One endless belt turns the four screws that raise a laser cutter's bed. We need the arm that holds its motor outside the frame. Yearly need: 40.

Measure from the centreline of the front foot rail, at its top face. The rail is 20 mm wide, with a slot for M5 nuts along the middle. The 6 mm belt runs along it, with its middle 5.5 mm above the top and its back about 6 mm from the centreline, toward the inside of the frame. It must turn out to the motor round two bought idlers, with 12 mm treads, 18 mm flanges, 5 mm bores and hubs 8 mm across and 9 mm high, which stand on 1 mm washers on the rail.

The motor is a NEMA 17: 42.3 mm square, M3 holes on 31 mm, 22 mm pilot and a 24 mm shaft with a 20-tooth, 2 mm pitch pulley. The shaft stands 96.5 mm out, and must move 6 mm inward to fit the belt and 14 mm outward to tension it. The belt pulls it with 100 N.

The belt lies only 5.5 mm above the rail, so the motor hangs its shaft downward from a deck 25 mm up. The 24 mm shaft then reaches the belt and ends just above rail level.

The deck is 4 mm thick, and its motor holes are slots that allow 20 mm of travel. The belt pulls about 17 mm below the deck, which makes 1.7 N m. Side walls stiffen it. They are 25 mm deep at the rail and taper to 10 mm at the tip, and the space between them is open for belt and pulley.

The idlers sit on the rail, 13.1 mm either side of the arm's middle: pulley radius plus belt plus idler radius. The two strands therefore run parallel, and the motor can slide without changing their direction. Bosses press on the idlers' hubs, so the idler screws also hold the arm. Two more M5 screws stand at ±32 mm.

It prints in PETG upside down, with the motor's seat flat on the printer's plate.

The part in build123d (millimetres):

```python
"""Lift arm. Stands on the front foot rail, and carries the lift motor and the belt's two idlers."""

import math
from build123d import *

CELL = 20
HALF = CELL / 2
CLEAR = {2.5: 2.9, 3: 3.4, 4: 4.5, 5: 5.5}
FIT = 0.3  # play round printed pieces
FLOOR_GAP = 10
LOW_TOP = FLOOR_GAP + CELL
BELT_PITCH, BELT_T, BELT_CORD = 2, 1, 0.254
NARROW_BELT = 6
MOTOR_TEETH = 20
IDLER_R = 6
PULLEY_R = MOTOR_TEETH * BELT_PITCH / (2 * math.pi) - BELT_CORD
IDLER_SPAN = PULLEY_R + BELT_T + IDLER_R
MOTOR_S = 42.3
MOTOR_HOLES = 31
MOTOR_PILOT = 22
MOTOR_SCREWS = [(i * MOTOR_HOLES / 2, j * MOTOR_HOLES / 2) for i in (-1, 1) for j in (-1, 1)]
DECK_T = 4  # printed motor seats
LIFT_BELT_Z = LOW_TOP + 5.5
LIFT_REACH = 96.5
LIFT_DECK = 25
LIFT_ARM_SCREW = 32
LIFT_SLACKEN, LIFT_TAKE_UP = 6, 14  # the motor slides in to fit the belt, and out to take up 28 mm of it
X = Vector(1, 0, 0)
Z = Vector(0, 0, 1)
ON_BASE = (Align.CENTER, Align.CENTER, Align.MIN)
CUT = Mode.SUBTRACT


def at(origin, z=Z, x=None):
    """The place at origin whose z axis, and x axis if given, point those ways."""
    return Location(Plane(Vector(origin), x_dir=x if x is not None else (X if abs(Vector(z).X) < 0.5 else Z), z_dir=z))


def block(xs, ys, zs, mode=Mode.ADD):
    with Locations((min(xs), min(ys), min(zs))):
        Box(abs(xs[1] - xs[0]), abs(ys[1] - ys[0]), abs(zs[1] - zs[0]), align=Align.MIN, mode=mode)


def boss(origin, along, d, length, mode=Mode.ADD):
    with Locations(at(origin, along)):
        Cylinder(d / 2, length, align=ON_BASE, mode=mode)


def bore(origin, along, d, length, up=None):
    boss(origin, along, d, length, CUT)
    if up is not None:
        with Locations(at(origin, along, up) * Rot(Z=-45)):
            Box(d / 2, d / 2, length, align=Align.MIN, mode=CUT)  # a large hole that is printed lying is a teardrop


def prism(plane, points, length, radius=0, mode=Mode.ADD):
    with BuildSketch(plane) as outline:
        Polygon(*points, align=None)
        if radius:
            fillet(outline.vertices(), radius)
    extrude(outline.sketch, amount=length, dir=plane.z_dir, mode=mode)


def motor_seat(x, y, top, slot=0):
    """NEMA 17 holes through a deck, slotted along x if the motor tensions its belt."""
    with BuildSketch(Plane.XY.offset(top)) as holes:
        for (dx, dy), d in [((0, 0), MOTOR_PILOT + 2 * FIT)] + [(p, CLEAR[3]) for p in MOTOR_SCREWS]:
            with Locations((x + dx, y + dy)):
                if slot:
                    SlotCenterToCenter(slot, d)
                else:
                    Circle(d / 2)
    extrude(holes.sketch, amount=-DECK_T, mode=CUT)


root, tip, end = LIFT_ARM_SCREW + 7, MOTOR_S / 2 + 4, LIFT_REACH + MOTOR_S / 2 + LIFT_TAKE_UP
with BuildPart() as arm:
    prism(Plane.XY, [(-HALF, -root), (HALF, -root), (end, -tip), (end, tip), (HALF, root), (-HALF, root)], LIFT_DECK, 3)
    prism(Plane.XZ.offset(-root), [(HALF, 0), (end, 0), (end, LIFT_DECK - 10)], 2 * root, mode=CUT)
    block((-HALF, end), (2.5 - tip, tip - 2.5), (0, LIFT_DECK - DECK_T), CUT)
    idler_top = LIFT_BELT_Z + (NARROW_BELT + 3) / 2 - LOW_TOP
    block((-HALF, -4.5), (-root, root), (0, idler_top), CUT)
    for s in (-1, 1):
        boss((0, s * IDLER_SPAN, idler_top), Z, 14, LIFT_DECK - idler_top)
        for y in (IDLER_SPAN, LIFT_ARM_SCREW):
            bore((0, s * y, 0), Z, CLEAR[5], LIFT_DECK)
    motor_seat(LIFT_REACH + (LIFT_TAKE_UP - LIFT_SLACKEN) / 2, 0, LIFT_DECK, LIFT_TAKE_UP + LIFT_SLACKEN)

result = arm.part
```
